This is the core of a rotating brush that sweeps solar panels.

- A bristle sleeve with a 40 mm bore slides over it and covers 1,140 mm.
- A steel stub is bonded 50 mm deep into each end. The bearings beyond are 1,184 mm apart.
- A 6 mm spring pin passes through sleeve, core and stub at each end, 559 mm from the middle. Both pins lie in the same plane.
- The bristles may carry 90 N, spread along the length. They press only 3.5 mm into the glass, so sag must stay under 1 mm.
- Peak torque 6.6 N m at 300 r/min.
- The brush is lifted by hand, so weight counts.
- 300 a year, outdoors.

Stiffness decides this part. A 40 × 2 mm tube in 6063-T6 fills the sleeve's bore and sags 0.65 mm under 90 N over 1,184 mm. A 25 mm tube with the same wall would sag 2.9 mm and leave the middle of the brush hardly sweeping.

Strength is no concern. The load bends the tube with about 13 N m, or 6 MPa. At peak torque each tube wall takes 6.6 / 0.04 = 165 N from the pin, about 14 MPa on a 6 × 2 mm bearing area.

The tube is a stock section, sawn to 1,144 mm. That is 2 mm more than the sleeve at each end. Two 6 mm holes are drilled straight through both walls, 13 mm from the ends and in line with each other. The 36 mm bore stays as extruded, because the bonded stubs have a glue gap.

The part in FreeCAD (millimetres):

```python
"""Roller tube."""

import FreeCAD as App
import Part
from FreeCAD import Vector

SIDES = (-1, 1)
TUBE_D = 40
TUBE_WALL = 2
TUBE_Y = 572
CROSS_PIN_Y = 559
CROSS_PIN_D = 6
X, Z = Vector(1, 0, 0), Vector(0, 0, 1)

base = Vector(0, 0, -TUBE_Y)
tube = Part.makeCylinder(TUBE_D / 2, 2 * TUBE_Y, base, Z)
tube = tube.cut(Part.makeCylinder(TUBE_D / 2 - TUBE_WALL, 2 * TUBE_Y, base, Z))

for s in SIDES:
    start = Vector(-TUBE_D, 0, s * CROSS_PIN_Y)
    tube = tube.cut(Part.makeCylinder(CROSS_PIN_D / 2, 2 * TUBE_D, start, X))

result = tube.removeSplitter()
Part.show(result)
```
